This is a micro servo's body, closed by a cover above and below. Datum: centre of the lower face, z up, mm.
- Faces: 21.34 x 11.64 at z 0; 21.5 x 11.8 at z 9.
- Motor: 7 diameter, x 6.15, front z 7.5, nose 3 x 0.5, 2.2 pinion above.
- Sensor: 8 diameter x 3.4, x -4.85, top z 7.5, 1.2 shaft upward, rim keyway 1 x 0.4 toward -x. Both enter from below.
- Fixed gear pin: 1 diameter, x 1.05, z 5.6 to 17.6, upper end held by the top cover, up to 10 N sideways on this part.
- Gears rest at z 8.65 round the pin (wheel 8.9 across) and z 9.75 round the sensor shaft.
- Screws, 1 diameter, pass at (9.4, -4.55) and (-9.4, 4.55). At the other corners the top cover has 1.13 holes, and lower-cover tongues rise 0.8 within 19.24 x 9.54.
- Circuit board: top z 0, x -9.5 to 3.4.
- Three 1.1 wires leave at -x, above z 0.

Humid air. 300,000 a year.

The bores set the gear spacing in damp air, so I mould this in ABS, which hardly swells. A 0.95 mm deck divides it into two rooms that draw straight up and down.

Bought parts vary in diameter, so ribs that bite 0.04 mm hold them: four on the motor, three on the sensor and three on the pin. A key in the sensor's keyway sets its angle. The motor's nose sits in a 3.02 mm hole, through which the pinion also passes. A 1 mm partition and two side ribs cradle the can.

The pin's boss is 2.4 mm across and its hole goes 0.6 mm below the pin. 0.3 mm would be too little: a 12 mm dowel pin may be 0.5 mm over length, and would then stand 0.2 mm too high and keep the top cover off its seat. The sensor shaft's boss is cut back to clear the first wheel.

Pegs of 1.1 mm enter the top cover. Screw holes narrow to 1.1 mm at mid height, drafted from both ends. Ribs stop 0.1 mm above the board. In the lead's notch, a 0.2 mm ridge squeezes the wires.

The part in CadQuery (millimetres):

```python
"""Middle case. Origin on the lower seam."""

import math
import cadquery as cq

LENGTH, WIDTH, CORNER_R = 21.5, 11.8, 0.7
LOWER_SEAM = 3.5
UPPER_SEAM = 12.5
SEAM_BREAK = 0.1
DRAFT = 0.5
WALL = 1.0
RIB = 0.6
INSIDE_R = 0.25
THIN = 0.95  # deck
WELL = 0.55  # the deck lies this far under the upper seam, which leaves height for wide gears
LEAD_IN, LEAD_IN_L = 0.15, 0.3  # taper of bores and pegs, across and along
FIT_PLAY, PILOT_PLAY, LOOSE_PLAY, END_FLOAT = 0.03, 0.02, 0.1, 0.1  # running fits, standing pilots, guides, and along the axes
CRUSH, CRUSH_R, CRUSH_L = 0.04, 0.2, 2.6  # bite, radius and length of the ribs that grip pin, motor and potentiometer
CASE_H = UPPER_SEAM - LOWER_SEAM
CASE_LEAN = CASE_H * math.tan(math.radians(DRAFT))
DECK_TOP = UPPER_SEAM - WELL
DECK_UNDER = DECK_TOP - THIN
OUTPUT_X = -(LENGTH - WIDTH) / 2
GEAR_CENTRES = 5.9
MOTOR_CENTRES = 5.1
PIN_X = OUTPUT_X + GEAR_CENTRES
MOTOR_X = PIN_X + MOTOR_CENTRES
CORNER_INSET = 1.35  # far enough in for ABS to fill round the screw holes
CORNER_X, CORNER_Y = LENGTH / 2 - CORNER_INSET, WIDTH / 2 - CORNER_INSET
SCREW_AT = [(CORNER_X, -CORNER_Y), (-CORNER_X, CORNER_Y)]
PEG_AT = [(CORNER_X, CORNER_Y), (-CORNER_X, -CORNER_Y)]
POST_R = 1.45
POST_HOLE_D = 1.1
PEG_D = 1.1
PEG_H = 1.6
LEDGE = 0.6
FIRST_WHEEL_TIP = 4.43
FIRST_FACE = 0.8
WHEEL_GAP = 0.3
DECK_GAP = 0.2
FIRST_Z = DECK_TOP + DECK_GAP
SECOND_Z = FIRST_Z + FIRST_FACE + WHEEL_GAP
PIN_D, PIN_L, PIN_TOP, PIN_BOSS_D = 1.0, 12, 21.1, 2.4
PIN_ROOM = 0.6  # under the pin, which may be 0.5 over length
PIN_Z = PIN_TOP - PIN_L
PIN_FLOOR = PIN_Z - PIN_ROOM
MOTOR_D = 7
MOTOR_NOSE_D = 3.0
CRADLE_H, CRADLE_R, RIB_LEAD_IN = 4.6, MOTOR_D / 2 + LOOSE_PLAY, 0.3
PARTITION_X = MOTOR_X - CRADLE_R - WALL / 2
POT_D, POT_H, POT_KEYWAY, KEY_W, POT_BOSS_D = 8, 3.4, 0.4, 1.0, 3.4
POT_SHAFT_D = 1.2
LEAD_D = 1.1
NOTCH_W = 3.7
GRIP_W, GRIP_H = 0.4, 0.2  # a ridge in the notch squeezes the insulation


def polar(r, degrees):
    return r * math.cos(math.radians(degrees)), r * math.sin(math.radians(degrees))


def from_above(x, y, z):
    return cq.Workplane("XY", origin=(x, y, z))


def from_below(x, y, z):
    return cq.Workplane(cq.Plane((x, y, z), (1, 0, 0), (0, 0, -1)))


def lean(height):
    return height * math.tan(math.radians(DRAFT))


def lead_in_hole(places, d, depth, mouth=LEAD_IN, flare=0.0):
    """Cored holes with a tapered mouth, running down from the places; flare is their draft."""
    hole = (
        cq.Workplane("XZ")
        .polyline([(0, 0), (0, -depth), (d / 2, -depth), (d / 2 + flare, -mouth * LEAD_IN_L / LEAD_IN), (d / 2 + flare + mouth, 0)])
        .close()
        .revolve()
        .val()
    )
    return places.eachpoint(lambda place: hole.moved(place), True)


def lead_in_peg(places, d, height, taper=0.0):
    """Pegs with a tapered end, rising from the places; taper is their draft."""
    r = d / 2 - taper
    peg = (
        cq.Workplane("XZ")
        .polyline([(0, 0), (d / 2, 0), (r, height - LEAD_IN_L), (r - LEAD_IN, height), (0, height)])
        .close()
        .revolve()
        .val()
    )
    return places.eachpoint(lambda place: peg.moved(place), True)


def case_room(inset, depth, posts):
    """The inside of a case part, rising from its seam: drafted, with rounded corners, less the corner posts."""

    def plan(z):
        return (
            cq.Sketch()
            .rect(LENGTH - 2 * (inset + lean(z)), WIDTH - 2 * (inset + lean(z)))
            .push(posts)
            .circle(POST_R + lean(z), mode="s")
            .reset()
            .clean()
            .vertices()
            .fillet(INSIDE_R + 2 * lean(depth) - lean(z))
            .moved(cq.Location((0, 0, z)))
        )

    return (
        cq.Workplane("XY")
        .placeSketch(plan(0), plan(depth))
        .loft(ruled=True)
        .faces(">Z")
        .edges()
        .fillet(INSIDE_R * 0.8)
    )


deck = DECK_UNDER - LOWER_SEAM
in_wall = WIDTH / 2 - WALL / 2
case_outline = cq.Sketch().rect(LENGTH, WIDTH).vertices().fillet(CORNER_R)
case = (
    from_below(0, 0, CASE_H)
    .placeSketch(case_outline)
    .extrude(CASE_H, taper=DRAFT)
    .faces(">Z")
    .edges()
    .chamfer(SEAM_BREAK)
)
case = case.cut(case_room(CASE_LEAN + WALL, deck, SCREW_AT))
motor_room = (
    cq.Workplane("XZ", origin=(MOTOR_X, 0, 0))
    .polyline([(0, 0), (-CRADLE_R, 0), (lean(deck) - CRADLE_R, deck), (0, deck)])
    .close()
    .revolve()
)
case = case.cut(motor_room)
well = case_room(WALL, WELL, SCREW_AT + PEG_AT).rotate((0, 0, 0), (1, 0, 0), 180).translate((0, 0, CASE_H))
case = case.cut(well)

# Partition and two ribs that cradle the motor
partition = (
    from_below(PARTITION_X, 0, deck)
    .rect(WALL, 2 * in_wall)
    .extrude(CRADLE_H, taper=DRAFT)
    .faces("<Z")
    .edges(">X")
    .chamfer(RIB_LEAD_IN)
)
cradle = (
    from_below(MOTOR_X, (CRADLE_R + in_wall) / 2, deck)
    .rect(WALL, in_wall - CRADLE_R)
    .extrude(CRADLE_H, taper=DRAFT)
    .faces("<Z")
    .edges("<Y")
    .chamfer(RIB_LEAD_IN)
)
case = case.union(partition).union(cradle).union(cradle.mirror("XZ"))

# Ribs that guide the potentiometer and keep the board down
guide_r = POT_D / 2 + LOOSE_PLAY
for x, y in ((OUTPUT_X, guide_r), (PARTITION_X, WIDTH / 2 - WALL - LEDGE)):
    guide = from_below(x, (y + in_wall) / 2, deck).rect(RIB, in_wall - y).extrude(deck - END_FLOAT, taper=DRAFT)
    if x == OUTPUT_X:
        guide = guide.faces("<Z").edges("<Y").chamfer(LEAD_IN)
    case = case.union(guide).union(guide.mirror("XZ"))

# Key that enters the potentiometer's keyway, and a rib that faces it
key = (
    from_below(-LENGTH / 2 + WALL / 2, 0, deck)
    .box(LENGTH / 2 - WALL / 2 + OUTPUT_X - POT_D / 2 + POT_KEYWAY, KEY_W, POT_H, centered=(False, True, False))
    .faces("<Z")
    .edges("not(<X)")
    .chamfer(LEAD_IN)
)
facing_rib = from_below(OUTPUT_X + guide_r, 0, deck).box(GEAR_CENTRES - guide_r, KEY_W, CRUSH_L, centered=(False, True, False))
case = case.union(key).union(facing_rib)

# Crush ribs that grip the potentiometer and the motor
for x, d, angles in ((OUTPUT_X, POT_D, (0, 90, 270)), (MOTOR_X, MOTOR_D, (0, 90, 180, 270))):
    places = from_below(x, 0, deck).pushPoints([polar(d / 2 - CRUSH + CRUSH_R, angle) for angle in angles])
    case = case.union(lead_in_peg(places, 2 * CRUSH_R, CRUSH_L))

# Bosses for the gear pin, which three ribs hold in a close hole, and for the potentiometer's shaft, cut back for the first wheel
pin_boss = from_above(PIN_X, 0, PIN_FLOOR - WALL - LOWER_SEAM).circle(PIN_BOSS_D / 2).extrude(FIRST_Z - PIN_FLOOR + WALL)
wheel_room = from_above(PIN_X, 0, DECK_TOP - LOWER_SEAM).circle(FIRST_WHEEL_TIP + DECK_GAP).extrude(SECOND_Z - DECK_TOP)
pot_boss = (
    from_above(OUTPUT_X, 0, DECK_TOP - LOWER_SEAM)
    .circle(POT_BOSS_D / 2)
    .extrude(SECOND_Z - DECK_TOP)
    .cut(wheel_room)
)
case = case.union(pin_boss).union(pot_boss)
case = case.cut(lead_in_hole(from_above(PIN_X, 0, FIRST_Z - LOWER_SEAM), PIN_D + PILOT_PLAY, FIRST_Z - PIN_FLOOR))
places = from_above(PIN_X, 0, PIN_FLOOR - LOWER_SEAM).polarArray(PIN_D / 2 - CRUSH + CRUSH_R, 0, 360, 3)
case = case.union(lead_in_peg(places, 2 * CRUSH_R, CRUSH_L + PIN_ROOM))

# Openings in the deck for the potentiometer's shaft and the motor's nose
for x, d, mouth in ((OUTPUT_X, POT_SHAFT_D + FIT_PLAY, LEAD_IN), (MOTOR_X, MOTOR_NOSE_D + PILOT_PLAY, LEAD_IN / 2)):
    case = case.cut(lead_in_hole(from_below(x, 0, deck), d, SECOND_Z - DECK_UNDER, mouth))

# Pegs, screw holes, and the notch that grips the lead
case = case.union(lead_in_peg(from_above(0, 0, CASE_H).pushPoints(PEG_AT), PEG_D, PEG_H, lean(PEG_H)))
for x, y in SCREW_AT:
    for place in (from_above(x, y, CASE_H), from_below(x, y, 0)):
        case = case.cut(lead_in_hole(place, POST_HOLE_D, CASE_H / 2, LEAD_IN / 2, lean(CASE_H / 2)))
notch = from_above(-LENGTH / 2, 0, 0).box(3 * WALL, NOTCH_W, LEAD_D, centered=(True, True, False))
grip = from_below(-LENGTH / 2 + CASE_LEAN + WALL / 2, 0, LEAD_D).box(GRIP_W, NOTCH_W, GRIP_H, centered=(True, True, False))
case = case.cut(notch).union(grip)

result = case
```
